Four of these hold an air cylinder's covers against its tube. Each joins two 5/16-24 nuts: with the front nut's inner end as datum, the rear nut's inner end is 415.8 mm away, and each nut offers 10 mm of thread to the rod. On the way the rod passes through 8.8 mm holes in the covers and beside a tube of 68.5 mm diameter, whose axis is 39.3 mm from the rod's own. Tightening pulls each rod with 4.4 kN, and the air's share peaks at 2,390 N. The cylinder works indoors. Yearly need: 20,000.

A straight tension rod needs no more than drawn 8 mm C45 wire, cut to 435.8 mm, threaded at both ends and zinc plated against indoor damp. That length puts 10 mm into each nut.

The 5/16-24 thread has a stress area of 37.4 mm², so tightening gives 118 MPa. Even if the air's whole share were added, it would be 182 MPa. The rod stretches by about 0.18 mm, which keeps the nuts tight if the stack settles slightly. An 8 mm shank has 0.4 mm of room a side in the covers and clears the tube by 1.1 mm. The thread is 37.5 mm long at the front and 12 mm at the rear, with 0.5 mm chamfers to start the nuts.

The part in OpenSCAD (millimetres):

```openscad
// Tie rod: its front end is z = 0, the rear is +Z; the front nut's inner end, the brief's datum, is at z = 10.

$fn = 96;

INCH = 25.4;
BODY_L = 17.75 * INCH;
LEAD = 0.5;  // lead-in chamfer
TIE_D = 8;
TIE_THREAD = 7.94;
TIE_FRONT_THREAD_L = 37.5;
TIE_REAR_THREAD_L = 12;
TIE_ENGAGED = 10;
NUT_L = 22;
NUT_SUNK = 0.3;
GLAND_T = 0.375 * INCH;
TIE_FROM = NUT_SUNK + NUT_L - TIE_ENGAGED - GLAND_T;
TIE_L = BODY_L - GLAND_T - 2 * TIE_FROM;

// A solid of revolution about Z, from the (diameter, z) corners of its half section.
module turned(corners) {
    rotate_extrude()
        polygon([for (c = corners) [c[0] / 2, c[1]]]);
}

turned([
    [0, 0],
    [TIE_THREAD - 2 * LEAD, 0],
    [TIE_THREAD, LEAD],
    [TIE_THREAD, TIE_FRONT_THREAD_L],
    [TIE_D, TIE_FRONT_THREAD_L],
    [TIE_D, TIE_L - TIE_REAR_THREAD_L],
    [TIE_THREAD, TIE_L - TIE_REAR_THREAD_L],
    [TIE_THREAD, TIE_L - LEAD],
    [TIE_THREAD - 2 * LEAD, TIE_L],
    [0, TIE_L]
]);
```
